- Encloses the rear and sides of a bench instrument's upright column.
- Datum: centre plane, frame underside, rear face of the frame.
- Frame: 64.6 mm wide. M3 screws enter its sides 65.5 mm forward, at heights 10 and 223 mm, and its rear at height 10 mm.
- A front cover, 67 mm wide outside, lies against the frame's sides and must be overlapped. Its rear edges are 61 mm forward.
- A moving arm passes out through both sides, 63.5 to 66 mm forward, between heights 22 and 204 mm. Outside, it runs 38 mm from the centre plane.
- Control panel: falls 20° toward the front, its face 255.5 mm high at the datum.
- Push button, 17 × 22 mm: left side, 18.5 mm forward, height 96 mm.
- Battery holder: rear, height 44 mm, body 22 × 31 mm, M3 screws 43 mm apart vertically.
- Light hand loads, reagent vapour. Yearly need: 250. No mould budget.

With no money for a mould, one folded sheet does the work. I laser-cut 1.5 mm aluminium and bend it twice into a U, 70 mm wide and 71 mm deep, with 8 mm outer corner radii. That puts its inner faces 67 mm apart, right over the cover's sides, and keeps its outside 3 mm from the moving arm. A painted finish protects it from vapour.

The arm's openings are notches in the front edges, 7 mm deep and 189 mm high. Being open to the front, they let the shell be drawn off rearward with the arm in place.

The top follows the panel's 20° slope and stands 2 mm above its face, as a rim. The button's window leaves 0.4 mm all round. The battery opening has two 4.2 mm holes for self-clinching nuts, because 1.5 mm of aluminium is too thin for an M3 thread. The outline's edges are broken by 0.3 mm for hands.

The model, in CadQuery:

```python
"""Shell.

x to the right from the centre plane, y to the rear, z up from the frame's underside.
The frame's rear face, the brief's datum, lies at y = 62.5."""

import math
import cadquery as cq

CLINCH_HOLE = 4.2  # seat of an M3 self-clinching nut or standoff
COLUMN_W = 70
COLUMN_H = 258
SLOPE = 20
REAR_Y, FRONT_Y, SEAM_Y = 64, -31, -7
SHELL_T, SHELL_R = 1.5, 8
EDGE_BREAK = 0.3  # brushed onto the cut edges of shell and cover
COVER_X = COLUMN_W / 2 - SHELL_T
ROOM_REAR = REAR_Y - SHELL_T
SLOT_Y, SLOT_Z, SLOT_R = 0, (19, 208), 3.5
CASE_SCREW_Y, CASE_SCREW_Z, CASE_HOLE = -3, (10, 223), 3.8
BATTERY_Z, BATTERY_PITCH, BATTERY_CUT = 44, 43, (22.4, 31.4)
BUTTON_Y = 44
BUTTON_W = 17
BUTTON_H = 22
BUTTON_R = 3
LATCH_Z = 95
LATCH_T = 2


def rim(y):
    """Height of the column's sloping top edge."""
    return COLUMN_H - (REAR_Y - y) * math.tan(math.radians(SLOPE))


def cut_edges(channel):
    """The outline of a sheet bent to a U, on both sides of its three walls and two bends."""
    # leaves out the edges across the sheet and the full-height lines along the bends
    return channel.edges().filter(lambda edge: 2 * SHELL_T < edge.Length() < rim(SEAM_Y))


outer, inner_r = COLUMN_W / 2, SHELL_R - SHELL_T

room = (
    cq.Workplane("XY")
    .moveTo(0, (SEAM_Y + ROOM_REAR) / 2)
    .rect(2 * COVER_X, ROOM_REAR - SEAM_Y)
    .extrude(COLUMN_H)
    .edges("|Z and >Y")
    .fillet(inner_r)
)
slot = (
    cq.Workplane("YZ")
    .moveTo((FRONT_Y + SLOT_Y) / 2, sum(SLOT_Z) / 2)
    .rect(SLOT_Y - FRONT_Y, SLOT_Z[1] - SLOT_Z[0])
    .extrude(outer, both=True)
    .edges("|X and >Y")
    .fillet(SLOT_R)
)
shell = (
    cq.Workplane("YZ")
    .polyline([(SEAM_Y, 0), (REAR_Y, 0), (REAR_Y, COLUMN_H), (SEAM_Y, rim(SEAM_Y))])
    .close()
    .extrude(outer, both=True)
    .edges("|Z and >Y")
    .fillet(SHELL_R)
    .cut(room)
    .cut(slot)
)
shell = cut_edges(shell).chamfer(EDGE_BREAK)

case_holes = (
    cq.Workplane("YZ")
    .pushPoints([(CASE_SCREW_Y, z) for z in CASE_SCREW_Z])
    .circle(CASE_HOLE / 2)
    .extrude(outer, both=True)
)
shell = shell.cut(case_holes)

button_z = LATCH_Z + LATCH_T / 2
button = (
    cq.Workplane("YZ", origin=(-outer, BUTTON_Y, button_z))
    .rect(BUTTON_W + 0.8, BUTTON_H + 0.8)
    .extrude(SHELL_T)
    .edges("|X")
    .fillet(BUTTON_R + 0.4)
)
shell = (
    shell.cut(button)
    .edges(
        cq.selectors.BoxSelector(
            (-outer - 0.1, BUTTON_Y - BUTTON_W, button_z - BUTTON_H),
            (-outer + 0.1, BUTTON_Y + BUTTON_W, button_z + BUTTON_H),
        )
    )
    .chamfer(EDGE_BREAK)
)

rear = cq.Workplane("XZ", origin=(0, REAR_Y, 0))
battery = (
    rear.center(0, BATTERY_Z)
    .rect(*BATTERY_CUT)
    .extrude(SHELL_T)
    .edges("|Y")
    .fillet(1)
)
clinch_holes = (
    rear.pushPoints([(0, BATTERY_Z - BATTERY_PITCH / 2), (0, BATTERY_Z + BATTERY_PITCH / 2)])
    .circle(CLINCH_HOLE / 2)
    .extrude(SHELL_T)
)
case_hole = rear.pushPoints([(0, CASE_SCREW_Z[0])]).circle(CASE_HOLE / 2).extrude(SHELL_T)

result = shell.cut(battery).cut(clinch_holes).cut(case_hole)
```
